A crank inside a robot's shoulder needs an end stop that reaches it from the housing wall. Measure from the wall's inner face. The crank's web passes between 40 and 66 mm from it and lands sideways on a polyurethane tyre of 29 mm bore, 40 mm outside diameter and 25 mm length, which is stretched onto your part.

At the drive's peak torque the crank presses with 6.0 kN. The wall is cast iron, 18 mm thick, and nothing may stick out of its far side. The space is dry and closed by covers. The tyre will be renewed now and then, so the stop must come off with hand tools. One per robot, 300 a year.

The post is a short cantilever, turned from C45 bar: 30 mm in diameter, so the tyre grips it, and 63 mm long, so the tyre covers nearly all of the web's width.

The load acts about 51 mm from the wall, which makes 6.0 kN × 51 mm = 306 N m. At the foot, with its 13 mm bore, the section modulus is 2,560 mm³ and the stress 120 MPa.

One M12 screw through the bore holds it. To keep the foot from tipping over its edge the screw must pull with 306 / 0.0145 = 21 kN. To keep it from sliding on the wall, at a friction of 0.15, takes more: 6.0 / 0.15 = 40 kN. An M12 of class 12.9 tightened to 50 kN, with about 100 N m, does both. A 20 mm recess, 15 mm deep, sinks the head. A 65 mm screw then engages 17 mm of the 18 mm wall and ends inside it.

The part in CadQuery (millimetres):

```python
"""Buffer post."""

import cadquery as cq

POST_LENGTH = 63
POST_RECESS = 15


def buffer_sleeve(length):
    """Its screw clamps it solid; the tyre sits on it."""
    return (
        cq.Workplane("XY")
        .circle(30 / 2)
        .extrude(length)
        .edges("%CIRCLE")
        .chamfer(0.5)
        .faces(">Z")
        .workplane()
        .hole(13)
    )


post = (
    buffer_sleeve(POST_LENGTH)
    .faces(">Z")
    .workplane(origin=(0, 0, POST_LENGTH))
    .circle(20 / 2)
    .cutBlind(-POST_RECESS)
)

result = post
```
